This link tilts in a robot's forearm fork, 79 mm wide and 110 deep behind the tilt axis, and holds the last motor and reducer, with 6 kg beyond them and up to 43 N m about the tilt axis. From that axis and the fork's middle, a reducer drives it on the right through a 38 mm hub whose face is at 30 mm, with eight M4 threads on a 27 circle and a 4 mm dowel that stands out 15 mm behind the axis, behind a fixed 70 mm case that starts at 33; on the left a 42 × 7 bearing sits at 31 to 38, round a cable sleeve with a 39 mm foot at 28 to 30.5. Below, an adapter with a 54 mm pilot and six M3 screws on a 61 circle seats at 68 and carries a 40 mm square motor that reaches 46 above the axis with its plugs, which a finger must reach; there is coolant mist, and 300 a year come from a shop without dies.

Every gram here loads the whole arm, so it is a hollow A356 casting with 7 mm walls, made in sand round one core. Milling leaves 4 to 6 mm in the web that the reducer drives; 43 N m shears its thinnest ring, 4 mm thick and 37 mm across, with only 5 MPa.

A drum 104 mm across and 76 wide fills the fork with 1.5 mm free on each side; its faces are milled. The body through it is 73 × 84 mm and stays as cast, just narrower than the drum. It ends 60 mm above the axis, so its corners sweep within 73 mm and clear the fork's floor.

On the right, a 73 mm recess clears the fixed case, and a bore centres the 38 mm hub. On the left, the bearing is pressed into 41.98 mm, and a 36 mm passage behind it admits the cables.

The tail has a 46 mm opening over the motor's plugs, in a recess 4.5 mm deep at its middle, so that a 2 mm lid on a gasket squeezed to 0.8 mm lies below the surface. The draft leaves 4 mm of depth at the lid's M3 screws, so their button heads, 1.65 mm high, stand 0.4 mm above the surface; they still sweep within 73 mm.

CAD program (CadQuery, mm):

```python
"""Wrist body. J5 is the tilt axis, along x, which points right from the fork's middle; J6 is the last motor's axis, along z, which points up."""

import math
import cadquery as cq

DRAFT = 1
LEAD = 0.5
TIGHT = 0.02
SCREW_PITCH = {2: 0.4, 3: 0.5, 4: 0.7, 5: 0.8, 6: 1, 8: 1.25, 10: 1.5, 12: 1.75, 18: 1}
TAP_DRILL = {2: 1.6, 3: 2.5, 4: 3.3, 5: 4.2, 6: 5, 8: 6.8, 10: 8.5, 12: 10.2}
CLEARANCE = {3: 3.4, 4: 4.5, 5: 5.5, 6: 6.6, 8: 9, 10: 11}
DRILL_POINT, JIG_POINT = 140, 118  # on mill and lathe, and on the drill press
SMALL_DOWEL = 4
MARK, MARK_DEEP = 4, 1
J5_WALL = 25
J5_OUTPUT = 30
J5_FRONT = 33
J5_BODY = 70
J5_HUB = 38
J5_OUTPUT_CIRCLE = 27
J5_BEARING = 42
J5_BEARING_AT = -31
J5_SLEEVE_SEAT = 39
J5_SLEEVE_FOOT = -28
J5_PASSAGE = 36
DRUM, DRUM_WIDE = 104, 76
WRIST_WIDE, WRIST_DEEP, WRIST_CORNER, WRIST_FACE, WRIST_TAIL, WRIST_WALL = 73, 84, 16, -68, 60, 7
J6_CASE_CIRCLE = 61
J6_MOTOR_FACE = -57
J6_PILOT = 54
HATCH, HATCH_FLOOR, HATCH_UNDER, LID_WIDE, LID_LONG, LID_CORNER, LID_SCREWS = 46, 55.5, 49, 55, 67, 8.5, (21.5, 27.5)  # a sunk lid over the plugs of J6
MARK_BACK = 5


def slant(length):
    return length * math.tan(math.radians(DRAFT))


def drill_tip(d, point):
    return d / 2 / math.tan(math.radians(point / 2))


def zero_mark(at, way):
    """A drilled mark that runs along y, one way (1 or -1)."""
    r = MARK / 2
    return (
        cq.Workplane("XY", origin=at)
        .polyline([(0, -1.5 * way), (r, -1.5 * way), (r, MARK_DEEP * way), (0, (MARK_DEEP + drill_tip(MARK, JIG_POINT)) * way)])
        .close()
        .revolve(360, (0, 0), (0, 1))
    )


# The outside is parted through J5 and J6, and its faces lean in from there.
half, lean = WRIST_WIDE / 2, slant(WRIST_DEEP)
sides = (
    cq.Workplane("XY")
    .polyline([
        (half, 0), (half - lean, WRIST_DEEP), (lean - half, WRIST_DEEP),
        (-half, 0), (lean - half, -WRIST_DEEP), (half - lean, -WRIST_DEEP),
    ])
    .close()
    .extrude(100, both=True)
)
tail = (
    cq.Workplane("YZ")
    .polyline([
        (0, WRIST_TAIL), (WRIST_DEEP, WRIST_TAIL - lean), (WRIST_DEEP, -100),
        (-WRIST_DEEP, -100), (-WRIST_DEEP, WRIST_TAIL - lean),
    ])
    .close()
    .extrude(100, both=True)
)
drum = cq.Workplane("YZ").circle(DRUM / 2).extrude(DRUM_WIDE / 2, both=True)
wrist_outside = (
    cq.Workplane("XY", origin=(0, 0, WRIST_FACE))
    .rect(WRIST_WIDE + 0.4, WRIST_DEEP)
    .extrude(WRIST_TAIL + 0.2 - WRIST_FACE)
    .edges("|Z").fillet(WRIST_CORNER)
    .faces(">Z").edges().fillet(7)
    .intersect(sides)
    .intersect(tail)
    .union(drum)
)

# The room inside, with bosses for the drive and the bearing of J5 left standing
wide = WRIST_WIDE - 2 * WRIST_WALL
wrist_room = (
    cq.Workplane("XY", origin=(0, 0, J6_MOTOR_FACE + 3))
    .rect(wide, WRIST_DEEP - 2 * WRIST_WALL)
    .extrude(HATCH_UNDER - J6_MOTOR_FACE - 3)
    .edges("|Z").fillet(WRIST_CORNER - WRIST_WALL)
    .faces(">Z").edges().fillet(3)
    .union(cq.Workplane("YZ").circle(DRUM / 2 - WRIST_WALL).extrude(wide / 2 - 1, both=True))
    .cut(cq.Workplane("YZ", origin=(J5_WALL + 1, 0, 0)).circle((J5_BODY + 12) / 2).extrude(wide))
    .cut(cq.Workplane("YZ", origin=(J5_WALL - 1.5, 0, 0)).circle((J5_PASSAGE - 1) / 2).extrude(wide))
    .cut(cq.Workplane("YZ", origin=(J5_SLEEVE_FOOT + 2, 0, 0)).circle((J5_BEARING + 10) / 2).extrude(-wide))
    .union(cq.Workplane("XY", origin=(0, 0, HATCH_UNDER)).circle(HATCH / 2).extrude(WRIST_TAIL + 16 - HATCH_UNDER))
)

lid_recess = (
    cq.Workplane("XY", origin=(0, 0, HATCH_FLOOR))
    .rect(LID_WIDE + 1, LID_LONG + 1)
    .extrude(WRIST_TAIL + 1 - HATCH_FLOOR)
    .edges("|Z").fillet(LID_CORNER + 0.5)
)

# Bores; those that fit have a lead-in
hub, body = J5_HUB / 2, (J5_BODY + 3) / 2
wrist_drive_seats = (
    cq.Workplane("XY")
    .polyline([
        (J5_OUTPUT, 0), (J5_OUTPUT, hub), (J5_FRONT - 1 - LEAD, hub), (J5_FRONT - 1, hub + LEAD),
        (J5_FRONT - 1, body), (DRUM_WIDE / 2, body), (DRUM_WIDE / 2, 0),
    ])
    .close()
    .revolve(360, (0, 0), (1, 0))
)
bearing = (J5_BEARING - TIGHT) / 2
wrist_bearing_seats = (
    cq.Workplane("XY")
    .polyline([
        (-DRUM_WIDE / 2, 0), (-DRUM_WIDE / 2, bearing + LEAD), (LEAD - DRUM_WIDE / 2, bearing), (J5_BEARING_AT, bearing),
        (J5_BEARING_AT, J5_SLEEVE_SEAT / 2), (J5_SLEEVE_FOOT, J5_SLEEVE_SEAT / 2),
        (J5_SLEEVE_FOOT, J5_PASSAGE / 2), (J5_WALL, J5_PASSAGE / 2), (J5_WALL, 0),
    ])
    .close()
    .revolve(360, (0, 0), (1, 0))
)
pilot = J6_PILOT / 2
j6_seat = (
    cq.Workplane("XZ")
    .polyline([
        (0, WRIST_FACE), (pilot + LEAD, WRIST_FACE), (pilot, WRIST_FACE + LEAD),
        (pilot, J6_MOTOR_FACE + 4), (0, J6_MOTOR_FACE + 4),
    ])
    .close()
    .revolve(360, (0, 0), (0, 1))
)

# Screw and dowel holes
j5_output_holes = (
    cq.Workplane("YZ", origin=(J5_WALL - 1, 0, 0))
    .polarArray(J5_OUTPUT_CIRCLE / 2, 22.5, 360, 8)
    .circle(CLEARANCE[4] / 2)
    .extrude(J5_OUTPUT - J5_WALL + 2)
)
j5_dowel_hole = (
    cq.Workplane("YZ", origin=(J5_WALL - 1, 0, 0))
    .center((J5_OUTPUT_CIRCLE + 3) / 2, 0)
    .circle((SMALL_DOWEL + TIGHT) / 2)
    .extrude(J5_OUTPUT - J5_WALL + 2)
)
thread, tap, tapped = 3 / 2, TAP_DRILL[3] / 2, 9
drilled = tapped + 3 * SCREW_PITCH[3]
case_thread = (
    cq.Workplane("XZ")
    .polyline([
        (0, -1), (thread, -1), (thread, tapped), (tap, tapped),
        (tap, drilled), (0, drilled + drill_tip(TAP_DRILL[3], DRILL_POINT)),
    ])
    .close()
    .revolve(360, (0, 0), (0, 1))
    .val()
)
j6_case_threads = (
    cq.Workplane("XY", origin=(0, 0, WRIST_FACE))
    .polarArray(J6_CASE_CIRCLE / 2, 30, 360, 6)
    .eachpoint(lambda place: case_thread.moved(place), True)
)
lid_threads = (
    cq.Workplane("XY", origin=(0, 0, HATCH_UNDER - 1))
    .rect(2 * LID_SCREWS[0], 2 * LID_SCREWS[1], forConstruction=True)
    .vertices()
    .circle(thread)
    .extrude(HATCH_FLOOR - HATCH_UNDER + 2)
)

result = (
    wrist_outside
    .cut(wrist_room)
    .cut(lid_recess)
    .cut(wrist_drive_seats)
    .cut(wrist_bearing_seats)
    .cut(j6_seat)
    .cut(j5_output_holes)
    .cut(j5_dowel_hole)
    .cut(j6_case_threads)
    .cut(lid_threads)
    .cut(zero_mark((MARK_BACK - DRUM_WIDE / 2, -DRUM / 2, 0), 1))
    .cut(zero_mark((0, WRIST_DEEP / 2, WRIST_FACE + MARK_BACK), -1))
)
```
